- Turns the drive through a right angle in a small gearmotor, and passes it on to an idler; needed 40,000 times a year.
- Datum: its own axis; z = 0 at the height of the motor shaft, which points at that axis.
- Runs on a fixed steel pin, 2 mm, and rests on a boss of radius 2.4 at z -5.2.
- Motor pinion: 8 teeth, module 0.5, 20 degrees, shifted +0.5, tip radius 2.68, root radius 1.575, teeth from 4.05 to 8.05 from the axis. Reduction 3.25.
- Idler: 36 teeth, module 0.5, shifted -0.5, 11.25 away, from z -1 to 1.2. Reduction 4. It rests on a boss of radius 3.9, which stands beside this gear from z -1 down.
- A loose gear above on the same pin must be kept from sinking below z 3.25, clear of the motor pinion.
- Up to 16 N mm at stall; 2,900 rpm free.

The two reductions fix 26 face teeth and a 9-tooth pinion, and moulding them as one acetal piece keeps them true to each other.

The idler's wheel sweeps over the face teeth with its underside at z -1. Their tips therefore stay on the lower side of the motor shaft, and stop at -1.72 to clear the motor pinion's root by 1.72 - 1.575 = 0.145. They run from radius 6.2 to 7.2, inside the motor pinion's length and short of the idler's boss, which begins at 11.25 - 3.9 = 7.35. Each tooth is the rack that the motor pinion rolls on at that radius, so it changes section from inside to outside.

At stall the 9-tooth pinion passes 16 / 2.25 = 7 N to the idler, over 2.2 mm of width. It is shifted outward, which leaves 0.67 mm of wall round the 2.15 bore.

Above the teeth a plain sleeve rises to z 3.25 and carries the loose gear clear of the motor pinion. The flat hub underneath sits on the boss, and so sets how deep the face teeth mesh.

The part in CadQuery (millimetres):

```python
"""Crown gear. Face teeth for the motor's pinion, and the pinion that drives the idler. The sleeve keeps the loose gear above off the motor's pinion."""

from math import acos, cos, pi, radians, sin, tan
import cadquery as cq

LEAD_IN = 0.3
GEARBOX_W = 18.8
RUNNING_FIT = 0.15
MODULE, PRESSURE_ANGLE, THINNING = 0.5, 20, 0.06
PINION_TEETH, CROWN_TEETH, CROWN_PINION_TEETH = 8, 26, 9
FAST_SHIFT = 0.5
MOTOR_FORM = (0.85, 1.35)
FAST_FORM = (0.85, 1.5)
PIN_D = 2
CROWN_Z, CROWN_HUB_R = (-5.2, -4.6, -3.5, 1.7, 3.25), 4.2  # hub, disc, pinion, sleeve, top
CROWN_R, CROWN_TOOTH_Z, CROWN_BACKLASH = (6.2, 7.2), (-2.85, -1.72), 0.14  # the face teeth: inside and outside, root and tip


def polar(r, angle):
    return r * cos(angle), r * sin(angle)


def gear_radii(teeth, shift, form):
    """Base, root and tip circle."""
    pitch_r, (addendum, dedendum) = MODULE * teeth / 2, form
    return pitch_r * cos(radians(PRESSURE_ANGLE)), pitch_r + MODULE * (shift - dedendum), pitch_r + MODULE * (shift + addendum)


def tooth_angle(teeth, shift, r):
    """Half the angle that an involute tooth spans at radius r."""
    pitch_r, pressure = MODULE * teeth / 2, radians(PRESSURE_ANGLE)
    thickness, roll = MODULE * (pi / 2 + 2 * shift * tan(pressure)) - THINNING, acos(min(pitch_r * cos(pressure) / r, 1))
    return thickness / (2 * pitch_r) + tan(pressure) - pressure - tan(roll) + roll


def spur_gear(teeth, shift, form, z, height):
    """Involute teeth about the Z axis, from z up; a tooth faces +x."""
    base_r, root_r, tip_r = gear_radii(teeth, shift, form)
    foot_r = max(base_r, root_r)
    middle_r = (foot_r + tip_r) / 2

    def flank(r, side):
        return polar(r, side * tooth_angle(teeth, shift, r))

    foot_angle = tooth_angle(teeth, shift, foot_r)
    tooth = (
        cq.Workplane("XY", origin=(0, 0, z))
        .moveTo(*polar(root_r - 0.2, -foot_angle))
        .lineTo(*flank(foot_r, -1))
        .threePointArc(flank(middle_r, -1), flank(tip_r, -1))
        .threePointArc((tip_r, 0), flank(tip_r, 1))
        .threePointArc(flank(middle_r, 1), flank(foot_r, 1))
        .lineTo(*polar(root_r - 0.2, foot_angle))
        .close()
        .extrude(height)
        .val()
    )
    ring = cq.Workplane("XY").polarArray(0, 0, 360, teeth).eachpoint(lambda loc: tooth.moved(loc))
    return cq.Workplane("XY", origin=(0, 0, z)).circle(root_r).extrude(height).union(ring)


def face_tooth(r):
    """The section of a crown tooth at radius r: the rack that rolls on the motor's pinion there."""
    roll_r, base_r = r * PINION_TEETH / CROWN_TEETH, gear_radii(PINION_TEETH, FAST_SHIFT, MOTOR_FORM)[0]
    thickness = 2 * roll_r * (pi / PINION_TEETH - tooth_angle(PINION_TEETH, FAST_SHIFT, roll_r)) - CROWN_BACKLASH
    flank = [(thickness / 2 - (roll_r + z) * tan(acos(base_r / roll_r)), z) for z in CROWN_TOOTH_Z]
    points = flank + [(-y, z) for y, z in reversed(flank)]
    return cq.Workplane("YZ", origin=(r, 0, 0)).polyline(points).close().val()


hub, disc, pinion, sleeve, top = CROWN_Z
inside, outside, root_z = CROWN_R[0] - 0.1, CROWN_R[1], CROWN_TOOTH_Z[0]

tooth = cq.Solid.makeLoft([face_tooth(CROWN_R[0]), face_tooth(outside + 0.05)], True)
face_teeth = (
    cq.Workplane("XY")
    .polarArray(0, 180 / CROWN_TEETH, 360, CROWN_TEETH)
    .eachpoint(lambda loc: tooth.moved(loc))
)

gear = (
    cq.Workplane("XZ")
    .polyline([(0, hub), (CROWN_HUB_R, hub), (CROWN_HUB_R, disc), (outside, disc), (outside, root_z), (inside, root_z), (inside, pinion), (0, pinion)])
    .close()
    .revolve(360, (0, 0, 0), (0, 1, 0))
    .union(face_teeth)
    .intersect(cq.Workplane("XY").cylinder(GEARBOX_W, outside))
    .union(spur_gear(CROWN_PINION_TEETH, FAST_SHIFT, FAST_FORM, pinion, sleeve - pinion))
    .union(
        cq.Workplane("XY", origin=(0, 0, sleeve))
        .circle(gear_radii(CROWN_PINION_TEETH, FAST_SHIFT, FAST_FORM)[1])
        .extrude(top - sleeve)
    )
    .cut(cq.Workplane("XY").cylinder(GEARBOX_W, (PIN_D + RUNNING_FIT) / 2))
)

# The chamfer at the mouth of the bore
result = gear.faces("<Z").edges(cq.selectors.RadiusNthSelector(0)).chamfer(LEAD_IN)
```
